A lever is wanted for the elevator of a small survey aircraft, deep in its tail cone. It sits on a 4 mm rod that turns with the elevator, and a pushrod moves it through 25° each way.

The pushrod ends in a ball link with an M2 screw, 11 mm from the rod's axis. The ball stands on the lever's right face. A fixed plate is 6.5 mm to the left of that face, so the lever and everything on its left side must fit in between. The rod has a flat, 0.5 mm deep and 15 mm long, and the lever must come off it again for service. The servo can push 98 N at the ball. The rod is slid in after the lever is in place, and the elevator's halves are then bonded on its ends. Rod, lever and elevator can float 0.5 mm to either side. 60 a year.

The lever is locked on the rod by M3 thread in its edge, which needs plate at least 5 mm thick. With an M2 nut of 1.6 mm that makes 6.6 mm, so there is no space for a nut behind the ball link, and its M2 thread has to be in the lever. Removable threadlocker keeps the link's screw from shaking loose. The lever is 5 mm aluminium plate, which leaves 1.5 mm to the fixed plate, or 1 mm at the end of the rod's float.

Plate of 6.35 mm would leave 0.15 mm, and rub on the fixed plate as the rod floats 0.5 mm. 5 mm still gives 5 mm of M2 thread, and 1 mm of metal each side of an M3 screw.

The outline is laser-cut. A jig then holds it to drill the rod's bore and ream it to 4.03 mm, and to drill 1.6 mm and tap M2 for the link 11 mm away, because a laser's edge is too rough for either. Both holes stay out of the laser's file; the program draws threads at their full diameter. The clamp's two screw holes are drilled 2.5 mm through the hub from the side away from the arm, opened to 3.2 mm as far as the bore's axis and tapped M3 beyond it. The saw cut comes last.

With the elevator's halves bonded on both ends of the rod, a lever with a closed bore could never come off for service. So the hub is 16 mm wide and split by a 0.5 mm saw cut through the bore, square to the arm. That makes the cap a piece of its own, 16 x 7.75 x 5 mm, which the parts list needs beside the lever. The program draws both, and its result is the lever. Each cap stays with its lever, because the bore is reamed through both at once. Two M3 x 14 screws 10 mm apart, with removable threadlocker, clamp the cap on the rod; without them, cap and lever come off to either side. With the elevator down, a hex key reaches their heads from behind. The rod's flat is turned to one end of the saw cut, so that the cap presses on round metal.

Tightened to 0.8 N m, each screw pulls with 0.8 N m / (0.2 x 3 mm) = 1.3 kN. Together they hold 2 x 1300 N x 0.15 x 4 mm = 1.6 N m, against the servo's 98 N x 11 mm = 1.1 N m. The cap ends 8 mm from the axis, and needs that height: with 6 mm of metal over the rod, the screws load it to 1300 N x 5 mm / (5 mm x 6 mm x 6 mm / 6) = 217 MPa, and 6061-T6 yields at about 275 MPa. With 2 mm there it would bend.

On the arm's side the hub ends 6 mm from the axis, which gives each screw 5.75 mm of thread. Corners are rounded to 1.8 mm, except the cap's outer two, where the 5.5 mm heads need a flat seat. The heads stand 0.25 mm out of the plate on each side, which leaves them 0.75 mm to the fixed plate at the end of the float.

CAD program (OpenSCAD, mm):

```openscad
// Elevator lever and its cap, about the rod's axis: x toward the ball link's hole, y toward the rod's flat, z to the left from the right face, on which the ball stands.

$fn = 96;

ARM_SHORT = 11;
JOINER_BUSH = [4.03, 6, 8];
ELEVATOR_HORN_T = 5;
CLAMP_Y = 5;     // each clamp screw's distance from the rod's axis
SAW_CUT = 0.5;   // the cut between lever and cap
CORNER_R = 1.8;
eps = 0.01;

module outline() {
    // inner corners, then outer corners
    offset(r = -CORNER_R) offset(delta = CORNER_R)
        offset(r = CORNER_R) offset(delta = -CORNER_R)
            polygon([
                [-8, -8], [6, -8], [6, -3], [ARM_SHORT + 3, -3],
                [ARM_SHORT + 3, 3], [6, 3], [6, 8], [-8, 8]
            ]);
}

module lever() {
    difference() {
        linear_extrude(ELEVATOR_HORN_T)
            difference() {
                outline();
                // parts the cap from the lever
                translate([-10, -10]) square([10 + SAW_CUT / 2, 20]);
            }

        translate([0, 0, -eps])
            cylinder(d = JOINER_BUSH[0], h = ELEVATOR_HORN_T + 2 * eps);
        translate([ARM_SHORT, 0, -eps])
            cylinder(d = 2, h = ELEVATOR_HORN_T + 2 * eps);

        // M3 in the lever
        for (y = [-CLAMP_Y, CLAMP_Y])
            translate([0, y, ELEVATOR_HORN_T / 2])
                rotate([0, 90, 0])
                    cylinder(d = 3, h = 9);
    }
}

lever();
```
